Goods in a dollhouse cupboard stand on this board, and two doors turn on pins held in it. It fits between side panels 75 mm apart and 3 mm thick, against a flat back. Each side has two through mortises, 10.2 x 3.2 mm, centred 11 and 25 mm forward of the back. The sides reach at least 46 mm forward at this level. Steel pins of 1.2 mm come up from below, 35.4 mm either side of the centre line and 36 mm forward, and must sit fast. Each may see 22 N sideways, and a door may press down beside it with 10 N. A door stop with a tenon 10 x 3 mm stands on the centre line, centred 33 mm forward. A 3 mm decorative strip is glued under the front edge. Goods weigh up to 1 N. The cabinet sells 200 a year.

The pins decide the material. In a 3 mm board a 1.2 mm pin with 22 N on it bears with 22 / (1.2 x 3) = 6 MPa on average, in the plane of the plies. The peak at the top face is higher, so the grip is to be tested.

The blank is laser-cut, 75 x 43 mm. That puts 7 mm of board in front of the pin axes and keeps the front edge behind those of the sides. Two tenons at each end, 10 mm wide and 3 mm long, pass through the sides and end flush with their outer faces.

The pin holes are drilled at 1.1 mm, because the pins must sit tight and square. They go right through, so a pin can be pushed up from below once the door is in place. A mortise of 10.2 x 3.2 mm takes the door stop.

The part in CadQuery (millimetres):

```python
"""Floor."""

import cadquery as cq

T = 3                                   # birch plywood of the panels, drum-sanded to within 0.05 of this before it is cut
INNER_X = 37.5                          # inside of the sides
SIDE_X = INNER_X + T / 2
FLOOR_DEPTH = 43
TENON, PLAY = 10, 0.2
REAR_TENON, FRONT_TENON = -11, -25      # y, into the sides
HINGE_GAP = 0.6
PIVOT_X, PIVOT_Y = INNER_X - HINGE_GAP - T / 2, -36
TIGHT_D = 1.1


def floor_blank():
    board = (
        cq.Workplane("XY", origin=(0, -FLOOR_DEPTH / 2, 0))
        .rect(2 * INNER_X, FLOOR_DEPTH)
        .extrude(T)
    )
    tenons = (
        cq.Workplane("XY")
        .pushPoints([(x, y) for x in (-SIDE_X, SIDE_X) for y in (REAR_TENON, FRONT_TENON)])
        .rect(T, TENON)
        .extrude(T)
    )
    return board.union(tenons)


floor = (
    floor_blank()
    .faces(">Z").workplane(origin=(0, 0, 0))
    .moveTo(0, PIVOT_Y + T)
    .rect(TENON + PLAY, T + PLAY)
    .cutThruAll()
    .pushPoints([(-PIVOT_X, PIVOT_Y), (PIVOT_X, PIVOT_Y)])
    .hole(TIGHT_D)
)

result = floor
```
